Datum: the centre of the jaw's dowel hole, taken at the gripper's centre plane; x forward, y out toward this jaw, z up.

- Right-hand finger of a parallel gripper. With an opposing finger it holds round parts, 4 to 10 mm in diameter and up to 0.2 kg, by a head at most 3 mm high.
- Jaw: seat face at y 7, 10 mm high and centred on z 0. It has M3 threads at x ±6 and a 3 mm dowel at x 0. The jaw's inner side is at y 0.5.
- Fingers meet at y 0.
- Part's axis: vertical, at x 33. The underside of its head is level with z −15.5, and nothing of the finger may hang lower.
- A gripper cover ends at x −10.5. The nest leaves room to x 48.
- Grip about 35 N. The part pulls along x with up to 30 N at the stops.
- 200 a year.

Friction alone would not hold 30 N, so the gripping face has a 120° vee at x 33. Two such fingers hold 2 × 35 × tan 30° = 40 N along x before friction counts. The vee is 6 mm wide, so its flanks touch diameters up to 12 mm; at 3 mm the fingers would meet before they grip. It is 3.5 mm high and open below, which leaves a 1 mm roof over the part's head.

A 7 mm thick pad bolts to the jaw's outer face, with a dowel hole to set the position. From it a web passes under the jaw, 0.1 mm clear, to the centre plane. The blade runs forward from the web, 7 mm wide and 4.5 mm high, and tapers to 2 mm at its tip to enter the nest.

Just past the 3.2 mm root radius, 35 N on a 20 mm lever gives 35 × 20/(4.5 × 7²/6) = 19 MPa, so stainless 303 is ample. It is milled from bar and needs no coating where parts rub.

The part in CadQuery (millimetres):

```python
"""Right finger, drawn about the brief's datum but with y the other way: the whole finger lies at negative y."""

import math
import cadquery as cq

CLEAR = {2.5: 2.9, 3: 3.4, 4: 4.5}  # clearance holes
EDGE = 0.3  # broken edges and lead-ins
DOWEL = 3
SLIP = 0.02
JAW_OUT = 7
JAW_H = 10
FINGER_L, FINGER_T, FINGER_HOLES = 20, 7, 12
BLADE_L, BLADE_T, BLADE_DROP, BLADE_TAPER, BLADE_TIP = 32.5, 4.5, 15.5, 9.5, 2
FINGER_GUSSET, FINGER_PLAY = 5, 0.1
VEE_W, VEE_H, VEE_ANGLE, VEE_R = 6, 3.5, 120, 1.3  # in each blade's gripping face, open below: it seats the head of a round part


def pair(distance):
    return -distance / 2, distance / 2


BLADE_END = FINGER_L / 2 + BLADE_L
FINGER_STEP = -JAW_H / 2 - FINGER_PLAY
FINGER_SECTION = [(0, -BLADE_DROP), (JAW_OUT, -BLADE_DROP), (JAW_OUT, -JAW_H / 2 - FINGER_GUSSET), (JAW_OUT + FINGER_GUSSET, -JAW_H / 2),
                  (JAW_OUT + FINGER_T, -JAW_H / 2), (JAW_OUT + FINGER_T, JAW_H / 2), (JAW_OUT, JAW_H / 2), (JAW_OUT, FINGER_STEP), (0, FINGER_STEP)]
BLADE_PLAN = [(0, 0), (BLADE_END, 0), (BLADE_END, BLADE_TIP), (BLADE_END - BLADE_TAPER, JAW_OUT), (0, JAW_OUT)]
BLADE_ROOT_R = 3.2
VEE_X, VEE_DEPTH = BLADE_END - BLADE_TAPER, VEE_W / 2 / math.tan(math.radians(VEE_ANGLE / 2))
VEE_PLAN = [(VEE_X - 2 * VEE_W, -3 * VEE_DEPTH), (VEE_X + 2 * VEE_W, -3 * VEE_DEPTH), (VEE_X, VEE_DEPTH)]


def make_left_finger():
    finger = cq.Workplane("YZ").polyline(FINGER_SECTION).close().extrude(FINGER_L / 2, both=True)
    blade = cq.Workplane("XY", origin=(0, 0, -BLADE_DROP)).polyline(BLADE_PLAN).close().extrude(BLADE_T)
    vee_plan = cq.Sketch().polygon(VEE_PLAN + VEE_PLAN[:1]).vertices(">Y").fillet(VEE_R)
    vee = cq.Workplane("XY", origin=(0, 0, -BLADE_DROP)).placeSketch(vee_plan).extrude(VEE_H)
    arc_mid = BLADE_ROOT_R * (1 - math.sqrt(0.5))
    root = (  # blends the blade into the web
        cq.Workplane("XZ", origin=(FINGER_L / 2, 0, BLADE_T - BLADE_DROP))
        .lineTo(BLADE_ROOT_R, 0)
        .threePointArc((arc_mid, arc_mid), (0, BLADE_ROOT_R))
        .close()
        .extrude(-JAW_OUT)
    )
    return (
        finger.union(blade).cut(vee).union(root)
        .faces(">Y").workplane(origin=(0, 0, 0))
        .pushPoints([(x, 0) for x in pair(FINGER_HOLES)])
        .hole(CLEAR[3], FINGER_T)
        .faces(">Y").workplane(origin=(0, 0, 0))
        .cskHole(DOWEL + SLIP, DOWEL + SLIP + 2 * EDGE, 90, FINGER_T)
    )


left = make_left_finger()

result = left.mirror("XZ")
```
